Under the tail of a small electric aircraft lie its fuse, speed controller and motor plugs, and this cover closes their bay from below and lets in the air that cools controller and motor: at least 800 mm² of inlet, taken from the passing stream. The recess for it measures 222 × 50 mm, with corners of R22 in front and R12 behind; measured from its front edge, the opening runs from 22 to 202 mm and is 40 mm wide with corners of R10, and two flush magnets, 10 mm across, sit on the centreline at 11 and 211 mm. The fuse, 9 mm wide, hangs on the centreline from 49 to 79 mm, and its lower end stops 2.4 mm above the seat. The cover follows the belly, about 28 mm below the seat in front and 11 behind, must come off without tools, and feels about 3 N of suction at 20 m/s; the maker builds 4,000 aircraft a year.

Cooling air decides this shape. A hole of about 39 × 25 mm at the skin narrows with its 2° of draft to about 38 × 24 mm inside, or some 900 mm². A plain hole would let the stream slide past, so a ramp 22 mm wide starts 66 mm ahead of it and climbs at about 15° into the cover. The same hole gives a finger its hold, so no handle is needed.

The cover is steam-moulded bead foam, light and thick enough to carry the ramp. A rim 5 mm deep locates it in the opening with 0.3 mm of play, and magnets in 3 mm seats hold it up. The unlike corners let it in one way round only, which matters because a reversed ramp would face aft. Inside, a hollow 3 mm beyond the seat leads the air into the bay and clears the end of the fuse by 5.4 mm.

CAD program (FreeCAD, mm):

```python
"""Belly hatch, as it lies in the aircraft: x runs aft, and z = 0 is the wing's root chord plane.
The front edge of its recess is x = 550, the seat is z = -22, and the belly faces -z."""

import math
import FreeCAD as App
import Part
from FreeCAD import Vector

DATUM = 52  # root chord plane above the floor
DRAFT = 2  # pockets in foam
GLUE = 0.1  # play round what is glued into foam
ROOT_Y, TIP_Y = 165, 912  # y of the wing panel's two joints
LEADING = ((262, 0), (713, -13))  # x and z at root and tip
TRAILING = ((686, 0), (940, -9))  # washed out by 1 degree
THICKNESS = 0.11
EDGE = 1.7  # radius of the trailing edges, which the beads must fill
NOSE_TIP = 5
POD = [(NOSE_TIP, 0, 0, 0, 13), (9, 10, 9, 8, 13), (19, 20, 20, 16, 12), (38, 33, 33, 24, 9), (65, 46, 46, 30, 6),
       (100, 56, 59, 33, 3), (140, 61, 67, 36, 0), (200, 64, 71, 39, 0), (280, 64, 69, 49, 0), (380, 63, 63, 56, 0),
       (480, 59, 55, 54, 0), (600, 50, 45, 46, 0), (700, 42, 38, 39, 0), (785, 34, 34, 32, 0), (843, 24, 27, 21, 0)]
BLEND = [(140, 25), (200, 42), (280, 72), (400, 86), (560, 72), (680, 46), (760, 30), (843, 16)]  # x, size of the fillet from pod to wing
NOSE_X = 140  # the joint at which the nose comes off
COWL_X = 795
COWL_LAP = 5
TAIL_SWEEP = 60  # how far the trailing edge curves aft toward the tail cone
BELLY_HATCH = ((550, 772, 25), (572, 752, 20), -22, (22, 12), (561, 761))  # recess and opening (from, to, half width), z of the seat, corner radii at front and rear, x of the magnets
BELLY_HOLLOW = 3
MAGNET_D = 10
MAGNET_H = 3
SKID_THICK = 2
INLET, INLET_RAMP = (640, 680, 13), 66  # air for speed controller and motor, in the belly hatch, which a finger pulls by it


def along(rows, x):
    """The row at x, on curves that pass through the given rows and never overshoot them."""
    k = min(max(sum(r[0] <= x for r in rows) - 1, 0), len(rows) - 2)

    def slopes(i):
        sides = [rows[j:j + 2] for j in (max(i - 1, 0), min(i, len(rows) - 2))]
        before, after = ([(v - u) / (b[0] - a[0]) for u, v in zip(a[1:], b[1:])] for a, b in sides)
        return [2 * p * q / (p + q) if p * q > 0 else 0 for p, q in zip(before, after)]

    h = rows[k + 1][0] - rows[k][0]
    t = (x - rows[k][0]) / h
    return [(1 - t) ** 2 * ((1 + 2 * t) * a + t * h * p) + t * t * ((3 - 2 * t) * b + (t - 1) * h * q)
            for a, b, p, q in zip(rows[k][1:], rows[k + 1][1:], slopes(k), slopes(k + 1))]


def pod(x):
    """Half width, height, depth and widest line of the pod, and the size of its fillet."""
    rows = [(math.sqrt(r[0] - NOSE_TIP), *r[1:]) for r in POD]
    return along(rows, math.sqrt(max(x - NOSE_TIP, 0))) + along(BLEND, max(x, NOSE_X))


def fullness(s):
    """Shape of the aerofoil: thickest at 28% of the chord, with both edges round."""
    return 1.45 - 1.15 * s


def camber(s):
    """Share of the half thickness by which the mean line lies above the chord; it is reflexed at the rear."""
    return 0.34 - 0.5 * s * s


def blended(x, y):
    """Pod and wing run together: the square of the half thickness (negative outside the planform), and the camber."""
    width, above, below, _, fillet_size = pod(x)
    lead = LEADING[0][0] + (y - ROOT_Y) * (LEADING[1][0] - LEADING[0][0]) / (TIP_Y - ROOT_Y)
    trail = TRAILING[0][0] + 0.12 * (ROOT_Y - y) + TAIL_SWEEP * max(1 - y / ROOT_Y, 0) ** 3
    s = min(max((x - lead) / (trail - lead), 0), 1)
    wing = (x - lead) * (trail - x) * (THICKNESS * fullness(s)) ** 2 - 0.4 * max(lead - x, x - trail, 0) ** 2
    hull = ((above + below) / 2) ** 2 * (1 - (y / width) ** 2)
    near = max(1 - abs(hull - wing) / fillet_size**2, 0)
    ahead = max(trail - x, 0) / EDGE
    blunt = (1 - near) * EDGE**2 * math.tanh(2 * ahead) * math.exp(-ahead / 4)  # the trailing edge is as round as the panel's
    square = max(hull, wing) + fillet_size**2 * near**3 / 6 + blunt
    share = 1 - near**2 / 2 if hull > wing else near**2 / 2
    run_out = max(square, 5) * max((y - ROOT_Y - 4) / 24, 0) ** 3  # closes the loft beyond the wing joint
    return square - run_out, camber(s) + share * ((above - below) / (above + below) - camber(s))


def on_body(x, y, face):
    """Point of the body's upper (1) or lower (-1) skin."""
    square, bias = blended(x, abs(y))
    return Vector(x, y, math.sqrt(max(square, 0)) * (face + bias))


def half_width(x):
    inside, outside = 0, ROOT_Y + 30
    while outside - inside > 1e-4:
        y = (inside + outside) / 2
        inside, outside = (y, outside) if blended(x, y)[0] > 0 else (inside, y)
    return inside


def body_stations(count=70):
    """Places of the body's sections: close together where the planform widens or narrows fast."""
    fine, run = [NOSE_X + k / 2 for k in range(2 * (COWL_X + COWL_LAP - NOSE_X) + 1)], [0]
    widths = [half_width(x) for x in fine]
    for a, b, wa, wb in zip(fine, fine[1:], widths, widths[1:]):
        run.append(run[-1] + math.hypot(b - a, 0.8 * (wb - wa)))
    stations = [NOSE_X]
    for k in range(1, count):
        s = run[-1] * k / count
        i = sum(r <= s for r in run) - 1
        stations.append(fine[i] + (s - run[i]) / (run[i + 1] - run[i]) / 2)
    return stations + [fine[-1]]


def body_skin():
    """The body's outside, from the nose joint to the cowl and between the wing joints."""
    sections = []
    for x in body_stations():
        width = half_width(x)
        edges = []
        for face in (1, -1):
            points = [Vector(x, -width, 0), *(on_body(x, -width * math.cos(k * math.pi / 48), face) for k in range(1, 48)), Vector(x, width, 0)]
            curve = Part.BSplineCurve()
            curve.interpolate(Points=points, Parameters=[float(k) for k in range(49)])
            edges.append(curve.toShape())
        sections.append(Part.Wire(edges))
    return Part.makeLoft(sections, True, False, False, 8)


BELLY_Z = SKID_THICK - DATUM


def inset(span, by):
    x0, x1, half = span
    return x0 + by, x1 - by, half - by


def rounded(span, z, front, rear):
    """A rectangle at height z over span, with its corner radii at front and rear."""
    x0, x1, half = span
    corners = [(x0 + front, front - half, front, 180), (x1 - rear, rear - half, rear, 270),
               (x1 - rear, half - rear, rear, 0), (x0 + front, half - front, front, 90)]
    arcs = [Part.makeCircle(r, Vector(x, y, z), Vector(0, 0, 1), a, a + 90) for x, y, r, a in corners]
    edges = []
    for arc, following in zip(arcs, arcs[1:] + arcs[:1]):
        start = arc.valueAt(arc.LastParameter)
        end = following.valueAt(following.FirstParameter)
        edges += [arc, Part.makeLine(start, end)]
    return Part.Wire(edges)


def pocket(span, z0, z1, radius=6, draft=DRAFT):
    """A drafted pocket over span (from, to, half width), open at z0, with its floor at z1. Radius: of all corners, or (front, rear)."""
    front, rear = radius if isinstance(radius, tuple) else (radius, radius)
    by = abs(z1 - z0) * math.tan(math.radians(draft))
    return Part.makeLoft([rounded(span, z0, front, rear), rounded(inset(span, by), z1, front - by, rear - by)], True, True)


def magnet_seats(hatch):
    """Half of each lies in the body and half in the hatch."""
    _, _, z, _, spots = hatch
    return [Part.makeCylinder((MAGNET_D + GLUE) / 2, 2 * MAGNET_H, Vector(x, 0, z - MAGNET_H)) for x in spots]


def inlet():
    """A hole through the belly hatch with a ramp ahead of it, which takes in the air's ram pressure."""
    x0, _, half = INLET
    start, inside = x0 - INLET_RAMP, BELLY_HATCH[2] - BELLY_HOLLOW
    side = 2 - half
    corners = [Vector(start, side, on_body(start, 0, -1).z - 0.5), Vector(start, side, -DATUM),
               Vector(x0 + 8, side, -DATUM), Vector(x0 + 8, side, inside - 4)]
    ramp = Part.Face(Part.makePolygon(corners + corners[:1])).extrude(Vector(0, 2 * (half - 2), 0))
    return ramp.fuse(pocket(INLET, -DATUM, inside + 1))


def lid_hollow(hatch, deep):
    _, opening, z, _, _ = hatch
    return pocket(inset(opening, 7), z + 6, z - deep)


def lid(hatch, hollow):
    """A hatch cut from the skin, with a locating rim."""
    outline, opening, z, corner, _ = hatch
    # the belly is flat under the skid
    cover = body_skin().common(pocket(inset(outline, 0.3), z, BELLY_Z, corner, draft=0.5))
    cover = cover.fuse(pocket(inset(opening, 0.3), z, z + 5, 10))
    return cover.cut([lid_hollow(hatch, hollow), *magnet_seats(hatch)])


def make_belly_hatch():
    return lid(BELLY_HATCH, BELLY_HOLLOW).cut(inlet())


result = make_belly_hatch()
Part.show(result)
```
